- 1,000 a year, for tweezers that hold a silicon wafer by its rim. This upper arm presses on the wafer's front, where devices begin 5 mm from the edge.
- Measure x from the heel's end and z from the heel's inner face, positive away from the lower arm.
- The lower arm offers:
  - a flat heel, x = 0 to 18, up to 9.6 mm wide, spot welded to this arm's heel at x = 3.5 and 14;
  - a wafer seat 19.5 mm wide at z = -7.1, from x = 122 to 129.6;
  - two rim stops with front faces at x = 122.1, between 2.5 and 7.5 mm either side of centre, with tops at z = -4.4.
- Both arms swing inward equally. The gap at rest is at least 4 mm, and the empty jaws must meet before anything else touches.
- Closing force is at most 3 N at x = 61 to 68. A 50 N squeeze there puts up to 18 N on the wafer and must leave no set.
- It should touch as little of the wafer's front as is practical.
- Not magnetic. Wet wiping; a thin dissipative layer covers the finished surface.

Only a narrow band of the wafer may be touched, so the jaw ends in six fingers, 1.5 mm wide at 3.6 mm pitch, which touch less than half of its width. Their flat soles land between 2 and 4.4 mm in from the stops. The crank is 5.3 mm deep at 80°. It carries the soles 1.9 mm past the heel's plane, which leaves a 5.3 mm gap at rest and lets the feet arrive well before the grips. Each sole starts in a 1.2 mm radius, so it has no sharp heel.

I laser cut the arm, slots included, from 1.5 mm quarter-hard 316L, which is at most faintly magnetic and yields at 515 MPa. The leaf is ground to 0.6 mm for a light closing force and the jaw to the same thickness; grip and neck stay at 1.5 mm. One press stroke then bends the arm and cranks all six fingers together, which keeps the soles in one plane. The slots stop 2.5 mm above the soles, so a solid web ties the fingers together.

The model, in build123d:

```python
"""Finger arm."""

from itertools import pairwise
from math import atan2, cos, degrees, radians, tan
from build123d import *

LENGTH = 130
EDGE_R = 0.2  # tumbled, so that the coat covers the edges
JAW_W = 19.5
OUTLINE = [
    (0, 5, 4.6),  # heel
    (34, 3.7, 220),  # waist of the leaf
    (61, 4.7, 160),  # grip
    (98, 1.5, 50),  # neck
    (111.5, 4.7, 35),  # flare
]
HEAD = (121, JAW_W / 2, 2)
SET_X, SET_R = 18, 3  # a short bend ends the lap and holds the jaws open; under the coat
GRIP_X, NECK_X, BOW_R = 61, 85, 10  # two more bow the arm; at the jaw their springback cancels that of the set
BOW = [(0, 0), (SET_X, 4.5), (GRIP_X, 1.5), (NECK_X, -1.2), (LENGTH, 0)]  # x, slope of the arm's middle from there on
STOCK, HEEL_T, JAW_T = 1.5, 1, 0.6
LEAF_T = 0.6  # the spring tapers with its bending moment
BLEND_R, CREST_R, RUNOUT_R = 100, 200, 10  # the ground faces and the bows are polished into one sweep
THICKNESS = [  # x, thickness, radius on the inner and on the outer face; both faces are ground alike
    (0, HEEL_T, 0, 0), (SET_X, HEEL_T, SET_R + HEEL_T, SET_R),  # heel
    (30, LEAF_T, BLEND_R, BLEND_R), (34, LEAF_T, BLEND_R, BLEND_R),  # leaf
    (42, STOCK, BLEND_R, BLEND_R), (GRIP_X, STOCK, BOW_R, CREST_R),  # grip
    (NECK_X, STOCK, BOW_R, CREST_R), (107, STOCK, BLEND_R, CREST_R),  # neck
    (117.5, JAW_T, RUNOUT_R, RUNOUT_R),  # head
]
JAW_ANGLE = 0.3  # each jaw's splay at rest, so that they lie flat on a wafer under a pinch of 14 N
FINGERS, FINGER_W, FINGER_END = 6, 1.5, 126.7
FINGER_PITCH = (JAW_W - FINGER_W) / (FINGERS - 1)
SLOT_W, SLOT_H, SLOT_R = FINGER_PITCH - FINGER_W, 2.5, 1
CRANK_X, CRANK_ANGLE, CRANK_H = 122.4, -80, 5.3
CRANK_RADII = (1.8, JAW_T)  # inside the bends, at the head and at the feet


def heading(angle):
    return Vector(1, 0).rotate(Axis.Z, angle)


def slope(a, b):
    return degrees(atan2(b.Y - a.Y, b.X - a.X))


def toward(start, angle, x):
    """In the side view, the point at x on the line that leaves start at an angle."""
    return Vector(x, start.Y + (x - start.X) * tan(radians(angle)))


def on_arm(x, out=0):
    """In the side view, the point at x that lies so far out from the middle of the arm's thickness."""
    rise = sum((min(x, end) - min(x, start)) * tan(radians(angle)) for (start, angle), (end, _) in pairwise(BOW))
    return Vector(x, HEEL_T / 2 + rise + out)


def jaw(x, angle, height, end):
    """The inner face of a jaw that is offset at x: head, knee, ankle and toe."""
    head, knee = on_arm(THICKNESS[-1][0], -JAW_T / 2), on_arm(x, -JAW_T / 2)
    ankle = toward(knee, angle, x + height / tan(radians(abs(angle))))
    return [head, knee, ankle, toward(ankle, JAW_ANGLE, end)]


def bends(points, radii):
    """Each bend of a jaw: its corner, its inside radius, the angle that leads into it and the angle that it turns by."""
    return [(b, r, slope(a, b), slope(b, c) - slope(a, b)) for a, b, c, r in zip(points, points[1:], points[2:], radii)]


def jaw_faces(points, radii, past):
    """The corners (point, radius) of a jaw's inner and outer face, from its first bend on past its end."""
    inner, outer = [], []
    for corner, r, angle, turn in bends(points, radii):
        mitre = heading(angle + turn / 2 + 90) * JAW_T / cos(radians(turn / 2))
        inner.append((corner, r + JAW_T * (turn > 0)))
        outer.append((corner + mitre, r + JAW_T * (turn < 0)))
    end = points[-1] + heading(JAW_ANGLE) * past
    return [*inner, (end, 0)], [*outer, (end + heading(JAW_ANGLE + 90) * JAW_T, 0)]


def arm_faces(points, radii):
    """The same for a whole arm, run on past both ends of its outline."""
    inner, outer = jaw_faces(points, radii, past=1)
    rows = [(-1, HEEL_T, 0, 0), *THICKNESS[1:]]
    return ([(on_arm(x, -t / 2), r) for x, t, r, _ in rows] + inner,
            [(on_arm(x, t / 2), r) for x, t, _, r in rows] + outer)


def rounded(corners):
    """A face with its own radius at each corner."""
    with BuildSketch() as shape:
        with BuildLine():
            FilletPolyline(*[point for point, _ in corners], radius=[r for _, r in corners], close=True)
        make_face()
    return shape.sketch


def mirrored(half):
    """An outline from the corners of its one half."""
    return rounded([((x, -y), r) for x, y, r in half] + [((x, y), r) for x, y, r in half[::-1]])


FINGER = jaw(CRANK_X, CRANK_ANGLE, CRANK_H, FINGER_END)
FINGERTIP = FINGER[-1]


def arm(points, radii, front):
    """The side view, cut to the outline, with rounded edges."""
    inner, outer = arm_faces(points, radii)
    with BuildPart() as body:
        with BuildSketch(Plane.XZ):
            add(rounded(inner + outer[::-1]))
        extrude(amount=JAW_W, both=True)
        with BuildSketch():
            add(mirrored(OUTLINE + front))
        extrude(amount=JAW_W, both=True, mode=Mode.INTERSECT)
        rim = body.faces().filter_by(lambda face: abs(face.normal_at().Z) < 0.01)
        fillet(rim.edges().filter_by(Axis.Z, reverse=True), EDGE_R)
    return body.part


def slots():
    """The room between the fingers."""
    with BuildPart() as room:
        with BuildSketch(Plane.YZ.offset(CRANK_X)):
            with Locations((0, FINGERTIP.Y)), GridLocations(FINGER_PITCH, 0, FINGERS - 1, 1):
                RectangleRounded(SLOT_W, 2 * SLOT_H, SLOT_R)
        extrude(amount=FINGER_END - CRANK_X + JAW_T)
    return room.part


with BuildPart() as body:
    add(arm(FINGER, CRANK_RADII, [HEAD, (FINGER_END, JAW_W / 2, 0)]))
    room = add(slots(), mode=Mode.SUBTRACT)
    fillet(body.edges().filter_by(lambda edge: room.distance_to(edge @ 0.5) < 0.001), EDGE_R)

result = body.part
```
